A large flat ring, 10 mm thick with a 940 mm bore, turns slowly about a vertical axis on a barn robot. At three places it runs between two rollers, one below and one right above. Please design the upright that holds such a pair.

It stands on a welded steel plate, 10 mm thick, and passes up through the ring's bore. From the plate's top, the lower roller's bolt is 41 mm up and the upper one's 121.5 mm, on one vertical line. Both are M10 and come from the outside. The rollers' pins seat on the upright's outer face, 460 mm from the ring's axis. A stiffening rib ends at 438 mm.

The lower roller presses down with up to 1.0 kN, 26 mm outside that face; at other times the upper one pulls up with 0.4 kN. Dust and ammonia. 1,200 a year.

Both bolts go into one plate, so the upper roller stays right over the lower one. The ring is then pinched at one spot and needn't be flat all round.

The plate is laser-cut S235, 12 mm thick and 56 mm wide. It lies between 448 and 460 mm from the axis, 10 mm clear of the rib and about 9 mm clear of the ring's bore. The lower roller bends it with 1,000 × 0.032 = 32 Nm about its middle. Through the bolt hole 46 mm of width is left, which gives 29 MPa.

The M10 holes are tapped through the full 12 mm, so no nut is needed on the cramped inner side. The top is rounded about the upper hole with a radius of 28 mm. A tab at the foot, 26 mm wide and 8 mm long, stands in a slot of the plate below and sets the lug square for welding.

The part in CadQuery (millimetres):

```python
"""Roller lug. One roller carries the running ring, and one right over it holds the ring down, so the ring needn't be flat.

The lug is drawn lying on its inner face: y points up it and z outward. The origin lies on the lower bolt's axis, 41 above the top of the plate
that it stands on. RING_Z, CARRIER_Z and the heights worked out from them count from the barn's floor."""

import cadquery as cq

RING_Z = 688
RING_T = 10
RING_PLAY = 0.5
RING_TOP = RING_Z + RING_T
TENON_W = 26
TENON_H = 8
CARRIER_Z = 602
CARRIER_T = 10
ROLLER_D = 70
LUG_T = 12
LUG_W = 56
CARRIER_TOP = CARRIER_Z + CARRIER_T
SUPPORT_Z, HOLD_Z = RING_Z - ROLLER_D / 2, RING_TOP + RING_PLAY + ROLLER_D / 2

hold_y = HOLD_Z - SUPPORT_Z
foot_y = CARRIER_TOP - SUPPORT_Z

result = (
    cq.Workplane("XY")
    .moveTo(-LUG_W / 2, hold_y)
    .threePointArc((0, hold_y + LUG_W / 2), (LUG_W / 2, hold_y))
    .lineTo(LUG_W / 2, foot_y)
    .lineTo(TENON_W / 2, foot_y)
    .lineTo(TENON_W / 2, foot_y - TENON_H)
    .lineTo(-TENON_W / 2, foot_y - TENON_H)
    .lineTo(-TENON_W / 2, foot_y)
    .lineTo(-LUG_W / 2, foot_y)
    .close()
    .pushPoints([(0, 0), (0, hold_y)])
    .circle(10 / 2)
    .extrude(LUG_T)
)
```
